- Coolant spilled while filling must be caught around the reservoir's neck and led to a drain tube, away from the electrics.
- Datum: the reservoir's PP roof, on the neck's axis. The roof is flat out to 41 mm from the axis. The neck is 48 mm across with a 3 mm fillet at its foot. The joint to the roof must be watertight.
- Screw cap: 73 mm over its grips, lower edge at 7.7 mm. Fingers must reach round it.
- Top cover: underside at 33 mm, with a 115 mm hole. A foam ring, 116 to 132 mm in diameter, seals under it and works at 4 mm thick.
- Drain tube: silicone, 6 mm bore, 10 mm outside. It leaves horizontally to the left at 5.5 mm height, and its end is 56 mm from the axis.
- Two straps cross the roof at front and rear. Their near edges are 56 mm from the axis, and they reach up to 6 mm.
- 2,000 a year, wetted by water and glycol.

A round cup with a wide rim does the job. It is PP, so that its floor can be hot-plate welded to the PP roof, and injection moulded with 2.5 mm walls.

- **Floor:** a 54 mm hole clears the neck and its fillet.
- **Cup:** 101 mm inside at the floor, which leaves about 14 mm round the cap for fingers. Outside it is under 54 mm in radius at strap height, so it clears the straps. The wall leans outwards by 2.5 mm and releases easily from the mould.
- **Rim:** its top is at 33 − 4 = 29 mm, and it is 132 mm across to carry the whole foam ring.
- **Spout:** about 7 mm outside, so the 6 mm tube stretches over it. At 5.5 mm height the 10 mm tube just clears the roof. A slide forms the spout, and its bore opens from 4.1 to 4.5 mm towards the tip to let the pin out. The bore starts 0.9 mm above the floor, so about that depth of liquid stays behind.

The part in CadQuery (millimetres):

```python
"""Fill well."""

from math import radians, tan
import cadquery as cq

TOP_Z = 432
SKIN = 1
DECK_Z = 283
WALL = 2.5
DRAFT = 1
TANK = (170, 190, 110)
FOAM = 6
PAD_SQUEEZE = 1
TANK_Z = DECK_Z + FOAM - PAD_SQUEEZE
TANK_TOP = TANK_Z + TANK[2]
NECK_D = 48
NECK_R = 3
WELL_GAP, SPOUT_D, SPOUT_BORE, SPOUT_Z, SPOUT_TIP = 4, 7, 4.5, 5.5, 66  # the well's seal as squeezed, and its drain


def cored(bore, narrow, wide):
    """Outline of a moulded bore, from its narrow end to its wide one."""
    return [(narrow, bore / 2), (wide, bore / 2 + abs(wide - narrow) * tan(radians(DRAFT / 2)))]


WELL_H = TOP_Z - SKIN - WELL_GAP - TANK_TOP
WELL_FOOT, WELL_MOUTH, WELL_RIM = 53, 55.5, 66  # outer radii


def spout_pin(outline):
    """An outline of (distance from the spout's tip, radius), revolved about the spout's axis."""
    return (
        cq.Workplane("XZ", origin=(-SPOUT_TIP, 0, SPOUT_Z))
        .polyline(outline)
        .close()
        .revolve(360, (0, 0, 0), (1, 0, 0))
    )


def well_outside(inset=0):
    """The fill well as a solid; with an inset, its hollow."""
    under = WELL_H - WALL + inset
    foot = (WELL_FOOT - inset, inset)
    mouth = (WELL_MOUTH - inset, under)
    section = (
        cq.Sketch()
        .polygon([(0, inset), foot, mouth, (WELL_RIM, under), (WELL_RIM, under + WALL),
                  (0, under + WALL), (0, inset)])
        .vertices(cq.selectors.NearestToPointSelector((*foot, 0)))
        .fillet(6.5 - inset)
        .reset()
        .vertices(cq.selectors.NearestToPointSelector((*mouth, 0)))
        .fillet(0.5 + inset)
        .reset()
    )
    solid = cq.Workplane("XZ").placeSketch(section).revolve(360, (0, 0, 0), (0, 1, 0))
    if not inset:
        solid = solid.union(spout_pin([(0, 0), *cored(SPOUT_D - 0.1, 0, 18), (18, 0)]))
    return solid


outside, hollow = well_outside(), well_outside(WALL)
neck = cq.Workplane("XY").circle(NECK_D / 2 + NECK_R).extrude(WALL)
well = (
    outside
    .cut(hollow)
    .cut(neck)
    .cut(spout_pin([(0, 0), (22, 0), *cored(SPOUT_BORE - 0.4, 22, 0)]))
)

result = well
```
